In each finger of a robot hand, a small connecting link makes the fingertip curl as the finger bends. It joins two 3 mm steel pins, 51.35 mm apart, which are fixed in their forks; the link turns on them. Both forks are 5.6 mm wide. With the finger shut, the corner of a motor case stands in the way: it reaches 5.2 mm across the straight line between the pins, 15.8 mm along from the lower one. The link pulls or pushes with up to 15 N when the motor stalls. Twenty are needed a year, for clean indoor use.

A straight bar would run into the motor's corner, so the link is bowed. Its knee lies 19 mm from the lower pin and 11 mm off the line, which carries the bar over the corner with about 0.9 mm to spare.

The bow turns the 15 N into bending: 15 × 11 = 165 N mm at the knee. The bar is 5 mm deep and 5 mm wide there, which gives 8 N/mm², low for rigid resin. The 5 mm width also leaves 0.3 mm on each side in the forks.

Each end has an eye 7.4 mm across with a 3.3 mm hole. The 0.3 mm of play lets it turn freely on its pin as printed, and leaves 2 mm of wall. I print the link lying flat, so the layers follow its whole length and none has to be pulled apart.

CAD program (OpenSCAD, mm):

```openscad
// Rocker.

$fn = 96;

CRANK = 55;
GROUND_PIVOT = [4, 13.5];
TIP_PIVOT = [-15.5, 6];
ROCKER_KNEE = [19, 11];
ROCKER = norm([TIP_PIVOT[0], CRANK + TIP_PIVOT[1]] - GROUND_PIVOT);
ROCKER_HALF = 2.5;
PIVOT_EYE = 3.3;

// Bowed, to pass over the servo when the finger shuts. It lies along z.
module rocker() {
    knee = [ROCKER_KNEE[1], ROCKER_KNEE[0]];
    rotate([90, 0, 0])
        linear_extrude(2 * ROCKER_HALF, center = true)
            difference() {
                union() {
                    for (z = [0, ROCKER]) {
                        hull() {
                            translate([0, z]) circle(2.5);
                            translate(knee) circle(2.5);
                        }
                        translate([0, z]) circle(d = 7.4);
                    }
                }
                for (z = [0, ROCKER])
                    translate([0, z]) circle(d = PIVOT_EYE);
            }
}

rocker();
```
